Each end of an air cylinder's metal piston needs a part that centres it in the bore, carries its seal and guides a sealing band. Lengths are outward from the piston's end face, in mm.

- The anodised bore is oblong, 31.7 x 17.6. The piston itself has 0.7 clearance and must never touch.
- The piston has a channel 12 wide, open below and, from -24 outward, above as well, and a 3 mm cross pin at -9 on the bore's axis. Two magnets in its face need holding in, 10.6 either side.
- The sealing band closes a slot 5 wide in the bore's roof. It is 6.8 low up to -22, then rises at 18° and must be back in the bore's roof by +15. A wedge above it, carried by the piston, holds it down as far as -2.
- The ring seal sits from +15 to +20.5, on an oblong 3 inside the bore's outline.
- A retainer is fixed at +20.5 by two 2.2 mm tapping screws, 19.6 apart.
- A fixed tube, 8 in diameter on the axis, reaches in to +1.5.

Side load is up to 110 N, speed up to 2 m/s. 4,000 a year.

One moulding can combine bearing, seal seat and ramp. Acetal with PTFE slides on the anodised bore, and 4,000 a year justifies a mould.

The bearing ring is 15 mm long. Its play is 0.15 mm a side next to the seal and grows to about 0.3 mm at the piston through the mould's draft, so it bears first at the outer end and has to bed in. That is still well inside the piston's 0.7 mm.

A forked tongue, 11.7 mm wide, reaches 13 mm into the piston's channel. Its pin hole is 3.3 mm for the 3 mm pin, so the support centres on the bore and not on the piston. The top climbs at 21° up to -2, which leaves the band room under the wedge, then at 18°, and curves into a crest 4.6 mm wide, 0.15 mm above the bore's roof, which presses the band home.

A 9.2 mm cavity, 20.5 mm deep, takes the tube with 1.5 mm to spare. Pockets from behind even out the walls, and ribs between them back the magnets. The sole has a grease groove.

The model, in CadQuery:

```python
"""Piston support. Bearing ring, seal seat, cushion cavity, and a tongue whose ramp lays the sealing band back.

x is measured from the piston's middle, so the piston's end face is at x = 46. The bore's axis is at y = 0, z = 20.
"""

import math
import cadquery as cq

DRAFT = 0.6
BARREL_H = 38
BORE_W, BORE_H, BORE_Z = 31.7, 17.6, 20  # oblong of 491 mm2
BORE_R = BORE_H / 2
BORE_TOP = BORE_Z + BORE_H / 2
SLOT_W = 5
WAVE_X = 24  # the sealing band runs level to here, each side of the piston's middle
INNER_WAVE = (-6.8, 18, 50)  # rise, slope, radius: down through the piston's channel
BACKING_H = 1.5  # height of the band's steel strip over its underside
PISTON_X = 46
CHANNEL_W = 12
WEDGE_X = 44
PIN_X = 37
SUPPORT_PIN_HOLE = 3.3
SUPPORT_X, SUPPORT_PLAY, TONGUE_X, CAVITY_X, CAVITY_D = 61, 0.15, 33, 46, 9.2
RAMP_RELIEF = 0.8  # under the wedge, so that the two never pinch the band
CREST_W, CREST_Z = SLOT_W - 0.4, BORE_TOP + SUPPORT_PLAY  # presses the band home even when the support lies on the bore's floor
SUPPORT_POCKET = [(6, 0.8), (14.3, 0.8), (12.4, 4.8), (8.7, 7)]
POCKET_CORNERS = {1: [(7.4, 7), (7.4, 5), (6, 4)], -1: [(6, 7)]}  # the upper pockets keep clear of the ramp
GREASE_GROOVE = (4, 2.2)
FORK_W, FORK_GAP = CHANNEL_W - 0.3, 6.4  # the support's tongue
NOSE_X, NOSE_INSET = 66.5, 3
RETAINER_SCREW_Y = 9.8
PILOT_L = 8
SIDES = (-1, 1)


def tan(degrees):
    return math.tan(math.radians(degrees))


def across(x, z=BORE_Z):
    """A workplane across the axis at x, with its origin at height z."""
    return cq.Workplane("YZ", origin=(x, 0, z))


def oval(x, inset):
    """The bore's outline, smaller by inset all round, across the axis at x."""
    return across(x).slot2D(BORE_W - 2 * inset, BORE_H - 2 * inset)


def pocket(s, t):
    """The outline of the pocket on side s, above (t = 1) or below (t = -1) the axis."""
    points = [(s * y, t * z) for y, z in SUPPORT_POCKET + POCKET_CORNERS[t]][::s * t]
    return cq.Sketch().polygon(points + points[:1]).vertices().fillet(0.6).reset()


def wave_corners(wave, off):
    """Where a band's slope begins and ends, as (x, radius), in the layer that lies off above its steel."""
    rise, slope, radius = wave
    out = math.copysign(1, rise) * off
    begin = WAVE_X + (radius + out) * tan(slope / 2)
    return (begin, radius + out), (begin + abs(rise) / tan(slope), radius - out)


drilled = True

slope = INNER_WAVE[1]
fall, toe = tan(slope), TONGUE_X - 1
end, radius = wave_corners(INNER_WAVE, -BACKING_H)[1]
knee = end + (CREST_Z - BORE_TOP) / fall
bend = radius * tan(slope / 2)  # from the knee's corner to either end of its arc
bend_x = knee - bend * math.cos(math.radians(slope))
ramp = (
    cq.Workplane("XZ")
    .moveTo(NOSE_X, BARREL_H)
    .lineTo(NOSE_X, CREST_Z)
    .lineTo(knee + bend, CREST_Z)
    .tangentArcPoint((bend_x, CREST_Z - (knee - bend_x) * fall), relative=False)
    .lineTo(WEDGE_X, CREST_Z - (knee - WEDGE_X) * fall)
    .lineTo(toe, CREST_Z - (knee - toe) * fall - RAMP_RELIEF)
    .lineTo(toe, BARREL_H)
    .close()
    .extrude(CHANNEL_W / 2, both=True)
)
pockets = [pocket(s, t) for s in SIDES for t in SIDES]

crest = cq.Workplane(origin=(PISTON_X, 0, BORE_TOP)).box(SUPPORT_X - PISTON_X, CREST_W, 1, centered=(False, True, True))
tongue = across(PISTON_X, BORE_Z + 1.2).rect(FORK_W, 14.4).extrude(TONGUE_X - PISTON_X, taper=DRAFT)
support = (
    oval(SUPPORT_X, SUPPORT_PLAY).extrude(PISTON_X - SUPPORT_X, taper=DRAFT)
    .union(crest)
    .union(oval(SUPPORT_X, NOSE_INSET).extrude(NOSE_X - SUPPORT_X, taper=DRAFT))
    .union(tongue)
    .cut(ramp)
)

# cored from behind; the rib between each pair of pockets backs a magnet
for outline in pockets:
    support = support.cut(across(PISTON_X).placeSketch(outline).extrude(SUPPORT_X - PISTON_X - 1.8, taper=1))

for s in SIDES:  # bosses keep the screws' holes blind
    boss = cq.Solid.makeCone(2.2, 2.6, 3, cq.Vector(NOSE_X - PILOT_L - 1.5, s * RETAINER_SCREW_Y, BORE_Z), cq.Vector(1, 0, 0))
    support = support.union(cq.Workplane(obj=boss))

# grease groove in the sole
groove = cq.Sketch().rect(GREASE_GROOVE[0], 2 * GREASE_GROOVE[1]).vertices().fillet(1).reset()
support = support.cut(across(PISTON_X, BORE_Z - BORE_R).placeSketch(groove).extrude(SUPPORT_X - PISTON_X - 2.5, taper=1))

# the tongue is a fork
support = support.cut(across(TONGUE_X).rect(FORK_GAP, BORE_H).extrude(CAVITY_X - TONGUE_X - 2, taper=1))

support = support.cut(across(NOSE_X).circle(CAVITY_D / 2).extrude(CAVITY_X - NOSE_X, taper=DRAFT))

for s in SIDES:  # pilot holes with their lead-ins
    mouth, way = cq.Vector(NOSE_X, s * RETAINER_SCREW_Y, BORE_Z), cq.Vector(-1, 0, 0)
    support = support.cut(cq.Workplane(obj=cq.Solid.makeCone(0.88, 0.8, PILOT_L, mouth, way)))
    support = support.cut(cq.Workplane(obj=cq.Solid.makeCylinder(1.15, 0.8, mouth, way)))

# coring
support = support.cut(across(NOSE_X).rarray(2 * 7.3, 2 * 3.1, 2, 2).circle(2.4 / 2).extrude(-5.2))

if drilled:
    support = support.cut(cq.Workplane("XZ", origin=(PIN_X, 0, BORE_Z)).circle(SUPPORT_PIN_HOLE / 2).extrude(FORK_W, both=True))

result = support
```
